This part keeps grass out of a mower's belt drive and fingers away from its blade at the side, 10,000 a year. In mm, x from the middle, z from the ground and depth outward from the plate it sits on: belts run at 29.8 radius round ±84/78.5, where the axles shift 2 either way, and over a 30 pulley at 0/97 whose parts reach 27.2 deep; 4.2 tapping screws, their heads 8 across, enter the plate at ±32/90; each wheel's turning hub comes out through this part with a neck 51 across, and the wheel's pilot ring, 55 across, turns with it, starts 32.2 deep and is clear outside for 7. The blade, 240 across, turns about an upright axis 107 inside the plate's face, at z 34 to 44, other guards take over beyond x ±77, no gap may pass a 12 finger, and a thin key must enter level at x 0, z 43 to 51.

Case and guard lie in the same place, so one polypropylene moulding does both; it is tough when a kerb scrapes it. The case has 2 mm walls, stands 2.5 mm off the belts and is 30.2 mm deep, which leaves 1 mm over the pulley's parts. Round each hub, a collar 7 mm high laps the turning ring and keeps clippings out. The openings are slots, so the axles can shift by 2 mm. Two wells let the screws seat close to the plate, and small drains lie at the lowest points.

Below hangs a curved skirt, 2.4 mm thick, with an inner radius of 126 mm: 6 mm outside the blade tips. Its lip comes in to 116 mm at z 26.5 and so reaches 4 mm under the tips, but only up to x ±44: farther out it stops at the plate's face, and from x ±54 the tips pass inside it. The skirt ends at x ±68.5, too close to the next guards for a finger. The key's slot is 5 × 12.5 mm.

CAD program (CadQuery, mm):

```python
"""Belt cover. The belts' case, and under it the skirt that guards the blade's side, between the guards ahead of the blade and behind it.
Here y is the height above the ground (the brief's z), and z is the depth outward from the plate's outer face."""

import math
import cadquery as cq

AXLE_X, AXLE_Z = 84, 78.5
SIDE_Y = 102.5
BELT_PITCH = 5
BELT_BACK = 1.7
DRIVE_TEETH = 16
WHEEL_TEETH = 36
DRIVE_Z = 97  # both belts of a side are taut with the axles in the middle of their slots
CUT_Z = 38
TUB_DRAFT = 0.6
GUARD_R = 126
KEY_SLOT = (5, 12.5)
LARGE_HOLE = 4.7
PILOT_R = 27.5
AXLE_SLIDE = 2
PLATE_SHEET = 4.76
PLATE_Y = SIDE_Y + PLATE_SHEET
PULLEY_FLANGE_D = 30
PITCH_LINE = 0.57
DRIVE_R, DRIVEN_R = (teeth * BELT_PITCH / (2 * math.pi) - PITCH_LINE for teeth in (DRIVE_TEETH, WHEEL_TEETH))
BELT_SPAN, BELT_SLOPE = math.hypot(AXLE_X, DRIVE_Z - AXLE_Z), math.degrees(math.atan2(DRIVE_Z - AXLE_Z, AXLE_X))
LOWER_RUN = math.radians(BELT_SLOPE) + math.asin((DRIVEN_R - DRIVE_R) / BELT_SPAN)  # the slope of a belt's lower run
COVER_DEPTH, COVER_WALL, COVER_PLAY, COVER_LOW, COVER_HOLE_R, COVER_DRAIN = 30.2, 2, 2.5, 54, 27, (4, 1.5)
COVER_R, COVER_TOP = DRIVEN_R + BELT_BACK + COVER_PLAY + COVER_WALL, DRIVE_Z + PULLEY_FLANGE_D / 2 + COVER_PLAY + COVER_WALL
COVER_SCREWS, COVER_WELL_D, COVER_SEAT, COVER_COLLAR = [(-32, 90), (32, 90)], 9.6, 2.5, (PILOT_R + 1.3, 1.6, 7)  # the collar laps the wheel's pilot ring
SKIRT_WALL, SKIRT_HALF, LIP_R, LIP_Z = 2.4, 68.5, 116, 26.5  # the guard beside the blade, and its lip under the tips
BLADE_SHEET = 1.9
HUB_SCREW_Z = 6.8
HUB_Z = CUT_Z + BLADE_SHEET
FAR = 300


def lean(height, degrees=TUB_DRAFT):
    return height * math.tan(math.radians(degrees))


def outline(points):
    """A closed sketch through points (u, v), or (u, v, radius) for a rounded corner."""
    sketch = cq.Sketch().polygon([p[:2] for p in [*points, points[0]]])
    for u, v, radius in (p for p in points if len(p) == 3):
        sketch = sketch.reset().vertices(cq.selectors.NearestToPointSelector((u, v, 0))).fillet(radius)
    return sketch.reset()


def cover_outline(z, inset):
    """Round each wheel pulley and along its belt's lower run, with room for the axle's slide; z = 0 is the motor plate's outer face."""
    r, end = COVER_R - inset, AXLE_X + AXLE_SLIDE
    leave = (AXLE_X - r * math.sin(LOWER_RUN), AXLE_Z - r * math.cos(LOWER_RUN))
    middle = (AXLE_X - r * math.sin(LOWER_RUN / 2), AXLE_Z - r * math.cos(LOWER_RUN / 2))
    corner = (leave[0] - (COVER_LOW + inset - leave[1]) / math.tan(LOWER_RUN), COVER_LOW + inset)
    return (
        cq.Workplane("XY", origin=(0, 0, z))
        .moveTo(*corner)
        .lineTo(*leave)
        .threePointArc(middle, (AXLE_X, AXLE_Z - r))
        .lineTo(end, AXLE_Z - r)
        .threePointArc((end + r, AXLE_Z), (end, AXLE_Z + r))
        .lineTo(0, COVER_TOP - inset)
        .lineTo(-end, AXLE_Z + r)
        .threePointArc((-end - r, AXLE_Z), (-end, AXLE_Z - r))
        .lineTo(-AXLE_X, AXLE_Z - r)
        .threePointArc((-middle[0], middle[1]), (-leave[0], leave[1]))
        .lineTo(-corner[0], corner[1])
        .close()
        .val()
    )


def cover_loft(depth, inset, end_inset):
    return cq.Workplane(obj=cq.Solid.makeLoft([cover_outline(0, inset), cover_outline(depth, end_inset)], True))


def cover_wells(wall):
    radius, length = COVER_WELL_D / 2 + wall, COVER_DEPTH - COVER_SEAT * (1 - wall / COVER_WALL)
    well = cq.Solid.makeCone(radius, radius - lean(length), length, cq.Vector(0, 0, 0), cq.Vector(0, 0, -1))
    return (
        cq.Workplane("XY", origin=(0, 0, COVER_DEPTH))
        .pushPoints(COVER_SCREWS)
        .eachpoint(lambda loc: well.moved(loc), useLocalCoordinates=True)
    )


def round_blade(points):
    """A half section (radius, height) turned about the blade's axis, as the belt cover sees it."""
    return cq.Workplane("XY", origin=(0, 0, -PLATE_Y)).placeSketch(outline(points)).revolve(360, (0, 0, 0), (0, 1, 0))


def wheel_slots(radius, amount, taper=0):
    return (
        cq.Workplane("XY", origin=(0, 0, COVER_DEPTH))
        .pushPoints([(-AXLE_X, AXLE_Z), (AXLE_X, AXLE_Z)])
        .slot2D(2 * AXLE_SLIDE + 2 * radius, 2 * radius)
        .extrude(amount, taper=taper)
    )


def cover_drains():
    width, depth = COVER_DRAIN
    return (
        cq.Workplane("XY")
        .pushPoints([(s * (AXLE_X + AXLE_SLIDE / 2), AXLE_Z - COVER_R + 1) for s in (-1, 1)])
        .box(width, 2 * COVER_WALL, depth, centered=(True, True, False))
    )


outside, top, (bore, wall, height) = GUARD_R + SKIRT_WALL, COVER_LOW + COVER_WALL, COVER_COLLAR
skirt = round_blade([(LIP_R, LIP_Z), (outside, LIP_Z + 0.4, 1.5), (outside, top), (GUARD_R, top), (GUARD_R, LIP_Z + 2.5, 0.6), (LIP_R, LIP_Z + 2.1)])
roof = round_blade([(0, LIP_Z), (GUARD_R + 1, LIP_Z), (GUARD_R + 1, top), (0, top)])

cover = (
    cover_loft(COVER_DEPTH, 0, lean(COVER_DEPTH))
    .union(cover_loft(COVER_DEPTH, 0.05, -lean(COVER_DEPTH)).intersect(roof))  # inside the skirt the draft runs the other way
    .union(skirt.intersect(cq.Workplane("XY").box(2 * SKIRT_HALF, FAR, COVER_DEPTH, centered=(True, True, False))))
    .cut(cover_loft(COVER_DEPTH - COVER_WALL, COVER_WALL, COVER_WALL + lean(COVER_DEPTH - COVER_WALL)))
    .union(cover_wells(COVER_WALL))
    .cut(cover_wells(0))
    .union(wheel_slots(bore + wall + 0.2, height, 1))
    .cut(wheel_slots(bore, height, -1))
    .cut(wheel_slots(COVER_HOLE_R, -COVER_WALL))
)

screw_holes = cq.Workplane("XY").pushPoints(COVER_SCREWS).circle(LARGE_HOLE / 2).extrude(COVER_SEAT)
key_slot = (
    cq.Workplane("XY")
    .center(0, HUB_Z + HUB_SCREW_Z)
    .slot2D(KEY_SLOT[1], KEY_SLOT[0], 90)
    .extrude(COVER_DEPTH)
)

result = cover.cut(screw_holes).cut(key_slot).cut(cover_drains())
```
